Please design the mount for a small stepper motor that drives a worm by a toothed belt. It sits in a sealed, greased gear housing. We build 1,000 a year, one each.

The datum is the worm's axis, which is vertical and runs 18 mm in front of a flat machined pad.
- The motor's axis is parallel to it, 43.7 mm to the right and 28 mm in front of the pad.
- The motor is a NEMA 17, 42.3 mm square: pilot 22 mm, four M3 on a 31 mm square. It stands above its mounting face, with the shaft pointing down.
- The pad lies 9.5 to 31.5 mm below that face. It has two M4 threads, 25.5 mm below the face, 28 and 59 mm to the right of the worm's axis.
- The belt runs 5 to 15 mm below the face. The motor's pulley is 14 mm across, and the worm's 30 mm.

The belt pulls with up to 110 N. It must be possible to tension it by about 1.5 mm either way.

The motor's face is level and the pad is upright, so the natural piece is an angle. I cut it from 2.5 mm DC01 steel and fold it once. The motor sits on one leg, and the other turns down along the pad, past the belt.

The upright leg's inner face is 25.5 mm from the motor's axis, so the 14 mm pulley runs free. The belt nears the pad on its way to the worm's larger pulley, but still clears the leg's edge by over 7 mm. The piece is 45 mm wide, a little more than the motor, so both pad screws fit side by side.

Tension comes from the pad holes: slots 4.5 mm wide with 3 mm of travel, along the pad. The whole bracket slides and the motor stays square to the belt. The belt's 110 N acts 28 mm off the pad, or about 3 N·m. Two screws 31 mm apart take that with about 100 N each. The pull itself runs along the slots, so only friction holds it: tightened to 1.5 N·m, each M4 clamps with about 1.9 kN, and even at a greasy 0.1 the two hold some 370 N.

The pilot hole is 22.3 mm, so the motor centres itself. Zinc plating protects the steel.

The part in FreeCAD (millimetres):

```python
"""Tilt motor bracket, drawn upside down: the origin is on the motor's axis in its mounting face, x runs to the right, y away from the pad and z down.

The places among the constants are the housing's, where the worm's axis is at x = 14, y = -12.
"""

import math
import FreeCAD as App
import Part
from FreeCAD import Vector

TILT_X = -25
TILT_Z = 124
PAD_Y = 6  # the machined pad's face
MODULE = 1
WHEEL_TEETH = 60
WORM_PITCH_D = 18
WHEEL_PITCH_D = WHEEL_TEETH * MODULE
CENTRES = (WHEEL_PITCH_D + WORM_PITCH_D) / 2
WHEEL_HUB_L = 12
WHEEL_FACE = 10
WHEEL_L = WHEEL_HUB_L + WHEEL_FACE
CARRIER_X = (-29, 36)
PULLEY_TEETH = (16, 48)
BELT_PITCH = 2
TILT_BELT = 156
MOTOR_PITCH = 31
MOTOR_PILOT = 22
MOTOR_PLATE_T = 2.5
TILT_MOTOR_SHIFT = 10
TILT_PLATE_SCREWS = ((42, 72), (73, 72))
TILT_FAR = 8
THRUST_T = 2.5
SHIM_T = 0.5
TILT_HUB_Y = TILT_FAR - THRUST_T - SHIM_T
TILT_WHEEL_Y = TILT_HUB_Y - WHEEL_L
MOTOR_FACE = -CARRIER_X[0] - MOTOR_PLATE_T
CLEAR = {3: 3.4, 4: 4.5, 5: 5.5, 6: 6.6, 8: 9, 10: 11}


def grid(pitch):
    return [(i * pitch[0] / 2, j * pitch[1] / 2) for i in (-1, 1) for j in (-1, 1)]


def belt_centres(length):
    small, large = (teeth * BELT_PITCH / (2 * math.pi) for teeth in PULLEY_TEETH)
    free = (length - math.pi * (small + large)) / 4
    return free + math.sqrt(free**2 - (large - small) ** 2 / 2)


TILT_WORM_Y = TILT_WHEEL_Y + WHEEL_FACE / 2
TILT_MOTOR_AT = (TILT_X + CENTRES + math.sqrt(belt_centres(TILT_BELT) ** 2 - TILT_MOTOR_SHIFT**2), TILT_WORM_Y - TILT_MOTOR_SHIFT)
MOTOR_SCREWS = grid((MOTOR_PITCH, MOTOR_PITCH))


def bracket_body(pad, top, t):
    """The folded plate, with its flange's outer face at y = pad and its bend's inner radius equal to t."""
    x0, width, end = -22.5, 45, 21
    r = 2 * t  # the bend's outer radius
    y, z = pad + r, r  # the bend's axis
    c = math.sqrt(0.5)
    a, b = Vector(x0, end, 0), Vector(x0, y, 0)
    d, e = Vector(x0, pad, z), Vector(x0, pad, top)
    f, g = Vector(x0, pad + t, top), Vector(x0, pad + t, z)
    h, k = Vector(x0, y, t), Vector(x0, end, t)
    profile = Part.Wire([
        Part.LineSegment(a, b).toShape(),
        Part.Arc(b, Vector(x0, y - r * c, z - r * c), d).toShape(),
        Part.LineSegment(d, e).toShape(),
        Part.LineSegment(e, f).toShape(),
        Part.LineSegment(f, g).toShape(),
        Part.Arc(g, Vector(x0, y - t * c, z - t * c), h).toShape(),
        Part.LineSegment(h, k).toShape(),
        Part.LineSegment(k, a).toShape(),
    ])
    body = Part.Face(profile).extrude(Vector(width, 0, 0))
    # the plate's four corners are the only edges as long as it is thick
    corners = [edge for edge in body.Edges if abs(edge.Length - t) < 1e-4]
    return body.makeFillet(5, corners)


def slot(x, y, z, length, d, depth):
    """A slot along x, cut toward +y; length is between the centres of its ends."""
    r, half = d / 2, length / 2
    a, b = Vector(x - half, y, z - r), Vector(x + half, y, z - r)
    c, e = Vector(x + half, y, z + r), Vector(x - half, y, z + r)
    outline = Part.Wire([
        Part.LineSegment(a, b).toShape(),
        Part.Arc(b, Vector(x + half + r, y, z), c).toShape(),
        Part.LineSegment(c, e).toShape(),
        Part.Arc(e, Vector(x - half - r, y, z), a).toShape(),
    ])
    return Part.Face(outline).extrude(Vector(0, depth, 0))


def tilt_motor_bracket():
    t = MOTOR_PLATE_T
    pad, face = TILT_MOTOR_AT[1] - PAD_Y, TILT_Z - MOTOR_FACE
    slots = [(x - TILT_MOTOR_AT[0], face - z) for x, z in TILT_PLATE_SCREWS]
    body = bracket_body(pad, slots[0][1] + 5, t)
    cutouts = [Part.makeCylinder((MOTOR_PILOT + 0.3) / 2, t + 2, Vector(0, 0, -1))]
    cutouts += [Part.makeCylinder(CLEAR[3] / 2, t + 2, Vector(x, y, -1)) for x, y in MOTOR_SCREWS]
    cutouts += [slot(x, pad - 1, z, 3, CLEAR[4], t + 2) for x, z in slots]
    return body.cut(cutouts)


result = tilt_motor_bracket()
Part.show(result)
```
